- First gear of a miniature servo's train, fixed on the motor's shaft.
- Heights count from the motor's front face. The shaft is 0.8 mm across and ends at 2.2. From 0.9 up it has a flat, 0.3 mm from the axis.
- It drives a steel wheel of 36 teeth: module 0.15, 20 degrees, profile shift -0.35, teeth thinned by 0.02 mm for backlash. Centres are 3.45 mm apart, and the reduction is 3.6:1.
- That wheel lies between 1.25 and 1.75 and can float 0.06 down and 0.12 up. It is lowered into mesh from above.
- Another wheel sweeps over the shaft's end at 2.8.
- Stall torque 0.92 mN m at 6 V; up to 38,400 rpm, greased.
- The motor's delicate rotor must not take a pressing force.
- Yearly need: 30,000.

A reduction of 3.6:1 from 36 teeth means ten on the pinion. A profile shift of +0.35 matches the wheel and thickens the roots that so few teeth would undercut.

At the roots only 0.2 mm of metal is left round the bore. A press fit would strain that thin hardened ring and push on the rotor. So the bore is D-shaped with 0.02 mm of play. The flat carries the torque, and retaining compound fills the gap.

The pinion is 1.3 mm high, the length of the shaft's flat, so the wheel stays in full mesh wherever it floats. The upper tooth ends are chamfered to lead the wheel in.

Tooth force is only 0.92/0.75 = 1.2 N, so wear at speed decides the material: 42CrMo4 hardened to 52 HRC. Metal injection moulding forms teeth and D-bore together; the bore is sized before hardening.

The model, in build123d:

```python
"""Motor pinion. A brass pinion would be pressed on; this hardened ring is too thin for that, and is bonded on the shaft's flat. Origin: middle of its underside, 0.9 above the motor's front face"""

import math
from collections import namedtuple
from build123d import *

PRESSURE_ANGLE, ROOT_FILLET = 20, 0.3  # the fillet in modules
Teeth = namedtuple("Teeth", "module count shift thinning addendum", defaults=[0, 1])
MOTOR_PINION = Teeth(0.15, 10, 0.35)
BORE_LEAD_IN = 0.1
BOND_PLAY = 0.02  # the pinion slips onto a shaft with a flat, and retaining compound fills this play
MOTOR_PINION_H = 1.3
MOTOR_SHAFT_D = 0.8
MOTOR_FLAT = 0.3


def polar(r, degrees):
    return Vector(r, 0).rotate(Axis.Z, degrees)


def tip_radius(teeth):
    return teeth.module * (teeth.count / 2 + teeth.addendum + teeth.shift)


def root_radius(teeth):
    return teeth.module * (teeth.count / 2 - 1.25 + teeth.shift)


def gear_outline(teeth, tooth_at):
    """An involute spur gear with rounded roots, and a tooth at that angle."""
    pressure = math.radians(PRESSURE_ANGLE)
    pitch_r, tip, root = teeth.module * teeth.count / 2, tip_radius(teeth), root_radius(teeth)
    base = pitch_r * math.cos(pressure)
    thickness = teeth.module * (math.pi / 2 + 2 * teeth.shift * math.tan(pressure)) - teeth.thinning

    def half(r):
        at = math.acos(min(1, base / r))
        return math.degrees(thickness / (2 * pitch_r) + math.tan(pressure) - pressure - math.tan(at) + at)

    round_r = ROOT_FILLET * teeth.module
    flank = [(r, half(r)) for r in (root + round_r + (tip - root - round_r) * k / 5 for k in range(6))]
    foot = [(root + round_r * (1 - quarter.Y), flank[0][1] + math.degrees(round_r * (1 - quarter.X) / root)) for quarter in (polar(1, a) for a in (0, 45, 90))]
    step, edges = 360 / teeth.count, []
    for middle in (tooth_at + k * step for k in range(teeth.count)):
        rising, falling, before, after = ([polar(r, middle + side * a) for r, a in points] for points in (flank, foot) for side in (-1, 1))
        edges += [Edge.make_three_point_arc(*before[::-1]), Edge.make_spline(rising), Edge.make_three_point_arc(rising[-1], polar(tip, middle), falling[-1]),
                  Edge.make_spline(falling[::-1]), Edge.make_three_point_arc(*after),
                  Edge.make_three_point_arc(after[-1], polar(root, middle + step / 2), polar(root, middle + step - foot[-1][1]))]
    return Face(Wire(edges))


def pinion_outline(teeth, gap_at):
    return gear_outline(teeth, gap_at + 180 / teeth.count)


def end_chamfer(radius, z, size):
    """The section that, turned about z, takes a lead-in off the upper ends of teeth."""
    return Face(Wire.make_polygon([(radius - size, 0, z), (radius + size, 0, z - 2 * size), (radius + size, 0, z)]))


def d_outline(d, flat, play=0):
    """A shaft's end with its flat, or with play the hole that takes it."""
    r, flat = (d + play) / 2, flat + play / 2
    y = math.sqrt(r * r - flat * flat)
    return Face(Wire([Edge.make_three_point_arc((flat, y), (-r, 0), (flat, -y)), Edge.make_line((flat, -y), (flat, y))]))


def flats(part, z):
    return part.faces().filter_by(Plane.XY).filter_by_position(Axis.Z, z - 0.001, z + 0.001)


with BuildPart() as pinion:
    extrude(pinion_outline(MOTOR_PINION, 180), MOTOR_PINION_H)
    revolve(end_chamfer(tip_radius(MOTOR_PINION), MOTOR_PINION_H, MOTOR_PINION.module), Axis.Z, mode=Mode.SUBTRACT)
    extrude(d_outline(MOTOR_SHAFT_D, MOTOR_FLAT, BOND_PLAY), MOTOR_PINION_H, dir=(0, 0, 1), mode=Mode.SUBTRACT)
    chamfer(flats(pinion, 0)[0].inner_wires()[0].edges(), BORE_LEAD_IN)

result = pinion.part
```
